Design the hand lever that clamps a drone's folding arm open. It turns on a cross pin and pulls a stud tight by bearing on a flat seat. 400 a year, outdoors in spray.

Datum: pin axis (z), with x along the arm toward the grip and y toward the arm tube.

- Pin: 10 mm diameter, 42 mm long. An M5 stud leaves its middle toward −x.
- Seat: square to the stud, 42 mm wide, 14.4 mm from the pin axis when shut. Shut pull is about 1 kN, and vibration must not open it.
- After 60° of opening, the stud needs at least 0.5 mm of slack.
- Arm tube: its surface is at y = 21 and stops the shut lever.
- Proximity switch: face at y = 7, x = 19 to 39; it reads metal within 3 mm.
- Safety catch: 4 mm thick at x = 45. Its barb lies at y = −2.5 and reaches inward to z = 11.7.
- Misuse: 200 N by hand at x = 135.

Vibration must not open the latch, so the cam passes its highest point by 15° before the lever meets the tube. To open, it must first stretch the stud by another 3 × (1 − cos 15°) = 0.1 mm. The cam has an 11.5 mm radius and 3 mm of throw; 60° of opening gives about 0.7 mm of slack.

The lever is milled from 6061 and hard anodised, because the cam rubs on its seat. It is 44 mm wide at the cam to spread the load, then tapers to 16 mm at its end. At x = 45 it is still about 29 mm wide, so the catch hooks over its edge. Its inner face passes about 2.3 mm from the middle of the switch.

A 5.4 mm slot lets the stud swing. The lever reaches 150 mm from the pin, and its end has a foot that rests on the tube. Three grooves across the back give grip. The first leaves 4.1 mm of metal, the most stressed section: 200 N bends it to about 100 MPa, against a yield near 275.

The part in build123d (millimetres):

```python
"""Latch lever. A cam on the latch pin: shut, it stands CAM_PAST degrees past its highest point."""

import math
from build123d import *

TUBE_D = 50
LATCH_Y = -46
LATCH_PIN_D = 10
LEVER_SLOT = 5.4
CAM_R = 11.5
CAM_THROW = 3
CAM_PAST = 15
LEVER_L = 150
LEVER_H = 44
Z = Vector(0, 0, 1)
ADD, CUT, COMMON = Mode.ADD, Mode.SUBTRACT, Mode.INTERSECT


def sin(a):
    return math.sin(math.radians(a))


def cos(a):
    return math.cos(math.radians(a))


def profile(plane, points):
    with BuildSketch(plane) as sketch:
        Polygon(*[p[:2] for p in points], align=None)
        for p in points:
            if len(p) > 2 and p[2]:
                fillet(sketch.vertices().sort_by_distance((*p[:2], 0))[0], p[2])
    return sketch.sketch


def rectangle(u0, u1, v0, v1, r=0):
    return [(u0, v0, r), (u1, v0, r), (u1, v1, r), (u0, v1, r)]


def both_ways(half):
    """An outline from its half at +v."""
    return half + [(p[0], -p[1], *p[2:]) for p in half[::-1] if p[1]]


def along_z(points, z0, z1, mode=ADD, at=Plane.XY):
    extrude(profile(at.offset(z0), points), z1 - z0, dir=at.z_dir, mode=mode)


def along_y(points, y0, y1, mode=ADD):
    along_z(points, -y1, -y0, mode, Plane.XZ)


def block(x0, x1, y0, y1, z0, z1, r=0, mode=ADD):
    along_z(rectangle(x0, x1, y0, y1, r), z0, z1, mode)


def boss(points, way, d, length, mode=ADD):
    with Locations(*[Plane(p, z_dir=way) for p in points]):
        Cylinder(d / 2, length, align=(Align.CENTER, Align.CENTER, Align.MIN), mode=mode)


def drill(points, way, d, depth):
    boss(points, way, d, depth, CUT)


LEVER_GRIP = [(109, 113.5, 7.1), (117, 121.5, 7.9), (128, 142, 10)]  # grooves across the back: from, to, floor

cam, h = (-CAM_THROW * cos(CAM_PAST), -CAM_THROW * sin(CAM_PAST)), LEVER_H / 2
rest = -LATCH_Y - TUBE_D / 2
with BuildPart() as part:
    boss([(*cam, -h)], Z, 2 * CAM_R, LEVER_H)
    below, above = [(cam[0] + CAM_R * sin(a), cam[1] + s * CAM_R * cos(a)) for s, a in ((-1, 18), (1, 20))]
    along_z([below, (20, -6, 20), (70, 2, 60), (LEVER_L, 10, 2), (LEVER_L, rest, 2), (LEVER_L - 16, rest), (LEVER_L - 28, 12, 20), (70, 9, 60), (22, 4, 9), above], -h, h)
    along_y(both_ways([(-16, h), (12, h), (20, 18, 8.5), (75, 10, 60), (LEVER_L, 8, 3)]), -20, 30, COMMON)
    along_y(rectangle(-30, 8, -LEVER_SLOT / 2, LEVER_SLOT / 2, 2.2), -20, 4, CUT)
    drill([(0, 0, -h)], Z, LATCH_PIN_D, LEVER_H)
    for x0, x1, floor in LEVER_GRIP:
        block(x0, x1, 0, floor, -h, h, mode=CUT)

result = part.part
```
